- Job: lead 25 A continuously from a screw terminal to a silver contact tip in one pole of a contactor, at no more than 3.5 A/mm².
- Datum: the pole's centre, measuring outward along its centre line. The part lies on a flat plastic bench that begins at 17 mm; nearer the centre it stands free over the arc chamber.
- Tip: 5 mm across, brazed on at 8.7 mm.
- Steel arc plate: 6.6 mm wide, brazed on, standing from 12 to 16.7 mm.
- Holding screw: 2.2 mm tapping, at 19.5 mm.
- Terminal: M4 screw at 26.5 mm into a nut below, clamping a fork lug.
- The moving post fills the first 5 mm.
- The bay is 10 mm wide, but in some poles a guide rib stands 3.8 mm from the centre line, between 5.2 and 7.2 mm out, and in the others a boss for the cover's screw stands 4.15 mm from it, between 16.5 and 21.5 mm out.
- The bay is open beyond 33 mm.
- Arcs and warm air; 48,000 a year.

With 48,000 a year and a flat shape, this is press work. Copper 2 mm thick and 8 mm wide leaves 1 mm to each wall of the bay, but only 4.15 - 4 = 0.15 mm to the boss for the cover's screw, so the strip must not come out wider than 8 mm. The tightest section that the whole current crosses is at the 2.4 mm hole for the holding screw: (8 - 2.4) × 2 = 11.2 mm², so 25 A gives 2.2 A/mm², well inside the limit.

The strip starts 5.7 mm from the pole's centre, 0.7 mm clear of the moving post. At its full width it would strike the guide rib there, so it narrows to 6.6 mm at that end and still carries the whole tip. It runs to 31.5 mm, which puts 5 mm of copper beyond the centre of the 4.3 mm terminal hole.

Two screws on one line keep it from turning when the terminal is tightened. The outer corners are rounded 1 mm. Silver plating follows the brazing, so the joints are covered and the terminal face stays a good contact.

CAD program (OpenSCAD, mm):

```openscad
// Fixed contact. The origin is the tip's centre on the top face, 8.7 mm out from the pole's centre; y points outward.

$fn = 96;

TERMINAL_HOLE = 4.3;
CHAMBER_L = 34;
FIXED_T = 2;
TIP_Y = 8.7;
TERMINAL_Y = 26.5;
CONTACT_FIX_Y = 19.5;

shoulder = CHAMBER_L / 2 - TIP_Y - 1;
screw = TERMINAL_Y - TIP_Y;

// The right half of an outline, followed by its mirror image.
function both_sides(points) = concat(
    points,
    [for (i = [len(points) - 1 : -1 : 0]) [-points[i][0], points[i][1]]]
);

// The end corners are rounded, the shoulders stay sharp.
module blank() {
    hull() {
        offset(r = 1) offset(delta = -1)
            polygon(both_sides([[3.3, -3], [4, shoulder], [4, screw + 5]]));
        translate([-4, shoulder]) square([8, 1]);
    }
}

translate([0, 0, -FIXED_T])
    linear_extrude(height = FIXED_T)
        difference() {
            blank();
            translate([0, screw]) circle(d = TERMINAL_HOLE);
            translate([0, CONTACT_FIX_Y - TIP_Y]) circle(d = 2.4);
        }
```
